- A leg under the high end of an inclined belt conveyor.
- Datum: the floor on the leg's axis.
- Below is a foot plate 110 square and 8 thick, with a 12 hole at its middle.
- Above is a side rail 60 wide. It slopes 6°, falling away upstream, and its underside is 1,656.6 high on the leg's axis.
- A level cross tie and a level lengthwise tie, both 60 square, meet the leg at height 760. A 50 square cross member, tilted 6°, meets its inner face at 1,577.
- Sheets 2,600 wide pass between the two legs, whose axes are 2,720 apart.
- Load is about 2.5 kN down, including someone leaning on the rail.
- 120 a year, for a dusty hall.

Strength hardly matters here: on the 860 mm² of a 60 × 60 × 4 tube, 2.5 kN is 3 MPa. The joints choose the section. At 60 wide it lines up with the side rail above and with both ties, so those welds run on flush faces.

It also keeps the sheets clear. The inner faces stand 2,660 apart, 30 to each side of the widest sheet.

The tube is S235, sawn square at the foot and at 6° at the top, so it meets the sloping rail without a wedge or a wide weld gap. It is 1,648.6 long on its axis, the rail's height less the foot plate.

The leg needs no holes. Its top is closed by the rail, and air escapes through the foot plate's hole during welding. It is painted with the finished frame.

The part in build123d (millimetres):

```python
"""First leg. The origin lies on its axis at the top of the foot plate, 8 above the floor; y points upstream and z up."""

from math import cos, radians, sin, tan
from build123d import *

TUBE_CORNER = 1.5  # outside corner radius, in walls
SLOPE, SLOPE_Z = 6, 1737
CONVEYOR_LEG_Y = (3620, 6030, 7200, 9690)
CONVEYOR_TUBE = (60, 60, 4)
CONVEYOR_FOOT = (110, 110, 8)
SIDE_RAIL = (60, 80, 4)
Z = Vector(0, 0, 1)


def tube_section(size):
    width, height, wall = size
    with BuildSketch() as section:
        RectangleRounded(width, height, TUBE_CORNER * wall)
        RectangleRounded(width - 2 * wall, height - 2 * wall, (TUBE_CORNER - 1) * wall, mode=Mode.SUBTRACT)
    return section.sketch


LEG_TOPS = [SLOPE_Z - (y - CONVEYOR_LEG_Y[0]) * tan(radians(SLOPE)) - SIDE_RAIL[1] / cos(radians(SLOPE)) for y in CONVEYOR_LEG_Y]
pair = 0

length = LEG_TOPS[pair] - CONVEYOR_FOOT[2]
with BuildPart() as leg:
    extrude(tube_section(CONVEYOR_TUBE), length + CONVEYOR_TUBE[1], Z)
    split(bisect_by=Plane((0, 0, length), z_dir=(0, sin(radians(SLOPE)), cos(radians(SLOPE)))), keep=Keep.BOTTOM)

result = leg.part
```
